This gear turns the table of a robot arm's base and also holds the table's bearing; 300 are needed a year. Heights count from the lower face of the bearing's inner ring (bore 80 mm, shoulder up to 85 mm): the table's underside is 4.2 mm above, with six M4 screws on a 70 mm circle, a 4 mm dowel on the same circle, midway between two of them, and a 60 mm bore to be kept clear, while a 30-tooth pinion, module 0.8, runs from 3.5 to 13.5 mm below at about 62.4 mm centres and must give 4.2:1. A seal for a 70 mm shaft sits from 14 to 19 mm below, the housing leaves 105 mm diameter from 2.5 mm below the datum downward, and the peak torque is 44 N m, both ways, in grease, with as little play as possible.

The ratio asks for 4.2 × 30 = 126 teeth, a 102.4 mm tip diameter that clears the 105 mm chamber.

At 44 N m the tooth force is 44 / 0.0504 = 873 N. Over a 9 mm face that is about 280 MPa at the root (Lewis factor 0.44). 42CrMo4, bought quenched and tempered, carries this. The blank is turned, its seats are ground and the teeth are hobbed last, so no heat treatment distorts them.

One piece does three jobs:
- **Top:** an 80 mm spigot, 4 mm high, centres in the bearing. It stops 0.2 mm short of the table, so the screws clamp the bearing ring between the 85 mm shoulder and the table.
- **Middle:** the teeth, 4 to 13 mm below the datum, inside the pinion's width.
- **Bottom:** a 70 mm sleeve down to 19.5 mm, past the seal's far side.

The 60 mm bore continues the table's. The M4 threads lie midway between bore and spigot, with 3 mm of wall on each side.

The part in build123d (millimetres):

```python
"""Ring gear. The lower face of the bearing's inner ring, from which the brief counts heights, is at z = 75 here."""

import math
from build123d import *

def reach(point, length, angle):
    """The point that lies a length away from another, at an angle."""
    return point[0] + length * math.cos(math.radians(angle)), point[1] + length * math.sin(math.radians(angle))


def circle_of(diameter, count, first=0):
    return [reach((0, 0), diameter / 2, first + 360 * k / count) for k in range(count)]


PITCH = {2: 0.4, 2.5: 0.45, 3: 0.5, 4: 0.7, 5: 0.8, 6: 1, 8: 1.25, 10: 1, 12: 1.25, 16: 1, 17: 1}  # fine from M10 up
TAP_DRILL = {3: 2.5, 4: 3.3, 5: 4.2, 6: 5, 8: 6.8, 10: 9, 12: 10.8}
DOWEL_L = {3: 8, 4: 10, 5: 12}
DRILL_POINT = math.tan(math.radians(20))
LEAD_IN = 0.5  # chamfer on seats, spigots and shaft ends
DOWEL_LEAD_IN = 0.3
EDGE = 1  # chamfer at the foot of the 85 mm collar, just above the teeth
SLEW_BORE = 80
SLEW_Z = 75
SLEW_INNER_SHOULDER = 85
TABLE_BORE = 60
TABLE_SEAL = (70, 78, 5)
GEAR_SCREWS, GEAR_THREAD, GEAR_DOWEL = circle_of(70, 6, 30), (4, 9.5), (35, 0)
MODULE = 0.8
GEAR_TEETH = 126
BACKLASH = 0.025
GEAR_END, GEAR_Z, GEAR_W, GEAR_TOP = 55.5, 62, 9, SLEW_Z + 4


class Turned(BasePartObject):
    """A body of revolution about z, from its half section as (diameter, z)."""

    def __init__(self, section, mode=Mode.ADD):
        with BuildPart() as body:
            with BuildSketch(Plane.XZ):
                Polygon(*[(d / 2, z) for d, z in section], align=None)
            revolve(axis=Axis.Z)
        super().__init__(body.part, mode=mode)


def cut_down(section):
    """Cuts a round hole from the current places downward; section runs from its mouth to its floor."""
    Turned([(0, section[0][1]), *section, *([(0, section[-1][1])] if section[-1][0] else [])], Mode.SUBTRACT)


def tapped_hole(size, depth):
    """A blind thread, with the tap drill three pitches deeper."""
    core, end = TAP_DRILL[size], depth + 3 * PITCH[size]
    cut_down([(size, 0), (size, -depth), (core, -depth), (core, -end), (0, -end - core / 2 * DRILL_POINT)])


def dowel_hole(d, room=0):
    """A blind reamed H7 hole for half a dowel."""
    depth = DOWEL_L[d] / 2 + room
    core, end = d - 0.2, depth + 1
    cut_down([(d + 2 * DOWEL_LEAD_IN, 0), (d, -DOWEL_LEAD_IN), (d, -depth), (core, -depth), (core, -end), (0, -end - core / 2 * DRILL_POINT)])


def above(points, z):
    """Places on a face that looks up."""
    return Locations(*[(x, y, z) for x, y in points])


def break_rims(builder, *rims, size=LEAD_IN):
    """Chamfers the circular edges given as (diameter, z)."""
    circles = builder.edges().filter_by(GeomType.CIRCLE)
    chamfer([e for e in circles if any(abs(2 * e.radius - d) + abs(e.arc_center.Z - z) < 0.001 for d, z in rims)], size)


def involute_wheel(teeth, module=MODULE, backlash=BACKLASH):
    """The outline of a spur gear with a tooth on +x."""
    pitch, pressure = module * teeth / 2, math.radians(20)
    base, root, tip = pitch * math.cos(pressure), pitch - 1.25 * module, pitch + module
    flank = (root, pitch + 0.4 * module, tip)  # each flank is one arc, which meets the involute at these radii

    def half_tooth(r):
        angle = math.acos(min(base / r, 1))
        thickness = math.pi * module / 2 - backlash
        return math.degrees(thickness / 2 / pitch + math.tan(pressure) - pressure - math.tan(angle) + angle)

    with BuildSketch() as wheel:
        with BuildLine() as outline:
            edges = []
            for k in range(teeth):
                middle = 360 * k / teeth
                rise = [reach((0, 0), r, middle - half_tooth(r)) for r in flank]
                fall = [reach((0, 0), r, middle + half_tooth(r)) for r in flank[::-1]]
                after = reach((0, 0), root, middle + 360 / teeth - half_tooth(root))
                edges += [Edge.make_three_point_arc(*rise), Edge.make_line(rise[-1], fall[0]),
                          Edge.make_three_point_arc(*fall), Edge.make_line(fall[-1], after)]
            add(edges)
        make_face(outline.edges())
    return wheel.sketch


toothed = True

track, web = TABLE_SEAL[0], GEAR_Z + GEAR_W
with BuildPart() as gear:
    Turned([(TABLE_BORE, GEAR_END), (track, GEAR_END), (track, GEAR_Z - LEAD_IN), (track + 2 * LEAD_IN, GEAR_Z),
            (SLEW_INNER_SHOULDER + 2 * EDGE, GEAR_Z), (SLEW_INNER_SHOULDER + 2 * EDGE, web), (SLEW_INNER_SHOULDER, web + EDGE),
            (SLEW_INNER_SHOULDER, SLEW_Z), (SLEW_BORE, SLEW_Z), (SLEW_BORE, GEAR_TOP), (TABLE_BORE, GEAR_TOP)])
    break_rims(gear, (SLEW_BORE, GEAR_TOP), (track, GEAR_END), (TABLE_BORE, GEAR_END))
    with BuildSketch(Plane.XY.offset(GEAR_Z)):
        if toothed:
            add(involute_wheel(GEAR_TEETH))
        else:
            Circle(MODULE * (GEAR_TEETH / 2 + 1))
        Circle(SLEW_BORE / 2, mode=Mode.SUBTRACT)
    extrude(amount=GEAR_W)
    with above(GEAR_SCREWS, GEAR_TOP):
        tapped_hole(*GEAR_THREAD)
    with above([GEAR_DOWEL], GEAR_TOP):
        dowel_hole(4)

result = gear.part
```
